The hub joins the palm frame of a powered prosthetic hand to its turning wrist. Sizes run from the wrist axis and down from the frame's foot face; x points to the little finger, y to the palm, angles from x toward y.

- Foot: four M2.5 threads, 3.7 mm deep, at (±9.8, 14) and (±7, -15.6).
- Hollow spindle, M24 x 0.75, screwed in from below until its shoulder lands on the hub. The hub's lower end runs on a 31.4 mm bush flange, 7.7 mm down, with 0.05 mm float.
- Two-piece collar: clamps on 44 mm diameter and hooks under it 4.0 mm down. A 2 x 6 mm pin at -133°, 2 mm down, stands 1.5 mm into it.
- Lock key at 192°: inner face at radius 19, stopped by the hub after 1.8 mm. Its top is 4.4 mm down. Its 2.4 mm spring lies 5.9 mm down and starts at radius 13.6.
- 300 N pull, with 8 N m of bending from fingers pushed back; 4 N m twist, sweat.
- 2,000 a year.

Everything but the holes is round about the wrist axis, so the hub is turned from 6061-T6 tube, then drilled and anodised against sweat.

The upper flange is 44 mm across and 4 mm thick. That seats the collar and clears the key's top by 0.4 mm. Below it the boss has a radius of 17.2 mm: the key's inner face, at 19 mm, meets it after exactly 1.8 mm, and its end covers the bush flange, except where the screws' counterbores cut into it. The M24 thread runs right through.

Four M2.5 x 6 cap screws hold the foot. The pull puts 300 / 4 = 75 N on each. The bending adds 8000 / 29.6 / 2 = 135 N to the two on the palm side, as the rows are 29.6 mm apart. That makes 210 N, and stainless A2-70 screws of this size yield at 3.39 x 450 = 1530 N each. Their heads sit in 4.8 mm counterbores with 2.2 mm of metal above; the counterbores open through the boss's side.

The twist puts 4000 / 22.75 = 176 N on the collar's pin, which is pressed 4.5 mm deep. The spring's hole is 2.6 mm wide and 3.6 mm deep, and stops 1.6 mm short of the thread.

The part in build123d (millimetres):

```python
"""Wrist hub. z points up to the fingers, and the frame's foot face lies at z = 27.5."""

import math
from build123d import *

DOWEL_PRESS = 1.98
CLEARANCE = {1.6: 1.8, 2: 2.2, 2.2: 2.4, 2.5: 2.7, 3: 3.2}
SEAM_ANGLE = -43
CLAMP_RECESS = 4.8
KEY_ANGLE = 192
KEY_SPRING, KEY_SPRING_Z, KEY_SPRING_FLOOR = (2.4, 0.3), 21.6, 13.6  # outside and wire; 2.5 N at rest and 5 pressed
WEB_Z = (16, 18.6)
WRIST_BUSH_T = 1.2
WRIST_FLOAT = 0.05
SPINDLE_THREAD = 24
HUB_R, HUB_BOSS_R, HUB_Z, HUB_TOP, FOOT_SEAT = 22, 17.2, 23.5, 27.5, 25.3
FOOT_SCREWS = [(-9.8, 14), (9.8, 14), (-7, -15.6), (7, -15.6)]


def polar(radius, angle):
    return radius * math.cos(math.radians(angle)), radius * math.sin(math.radians(angle))


UP = (Align.CENTER, Align.CENTER, Align.MIN)
CUT = Mode.SUBTRACT


def outline(plane, corners):
    """A polygon; a corner's third number rounds it."""
    with BuildSketch(plane) as sketch:
        with BuildLine():
            Polyline(*[corner[:2] for corner in corners], close=True)
        make_face()
        for u, v, radius in (corner for corner in corners if len(corner) == 3):
            fillet(sketch.vertices().sort_by_distance((u, v, 0))[0], radius)
    return sketch.sketch


def hole(at, way, diameter, depth, countersink=0.0):
    """A hole from a point on a face, along way."""
    with Locations(Plane(at, z_dir=way)):
        Cylinder(diameter / 2, depth, align=UP, mode=CUT)
        if countersink:
            Cone(countersink / 2, diameter / 2, (countersink - diameter) / 2, align=UP, mode=CUT)


def turned(profile):
    revolve(outline(Plane.XZ, profile), Axis.Z)


HUB_END = WEB_Z[1] + WRIST_BUSH_T + WRIST_FLOAT
HUB_OUTSIDE = [(HUB_BOSS_R, HUB_END), (HUB_BOSS_R, HUB_Z), (HUB_R - 0.3, HUB_Z), (HUB_R, HUB_Z + 0.3), (HUB_R, HUB_TOP)]
COLLAR_PIN_Z = (HUB_Z + HUB_TOP) / 2
COLLAR_PIN_IN = 4.5
HUB_PIN_HOLE = ((*polar(HUB_R, SEAM_ANGLE - 90), COLLAR_PIN_Z), (*polar(-1, SEAM_ANGLE - 90), 0), DOWEL_PRESS, COLLAR_PIN_IN)
KEY_SPRING_HOLE = ((*polar(HUB_BOSS_R, KEY_ANGLE), KEY_SPRING_Z), (*polar(-1, KEY_ANGLE), 0), KEY_SPRING[0] + 0.2, HUB_BOSS_R - KEY_SPRING_FLOOR)

with BuildPart() as hub:
    turned([*HUB_OUTSIDE, (SPINDLE_THREAD / 2, HUB_TOP), (SPINDLE_THREAD / 2, HUB_END)])
    hole(*HUB_PIN_HOLE)
    hole(*KEY_SPRING_HOLE)
    for at in FOOT_SCREWS:
        hole((*at, FOOT_SEAT), (0, 0, 1), CLEARANCE[2.5], HUB_TOP - FOOT_SEAT)
        hole((*at, FOOT_SEAT), (0, 0, -1), CLAMP_RECESS, FOOT_SEAT - HUB_END)

result = hub.part
```
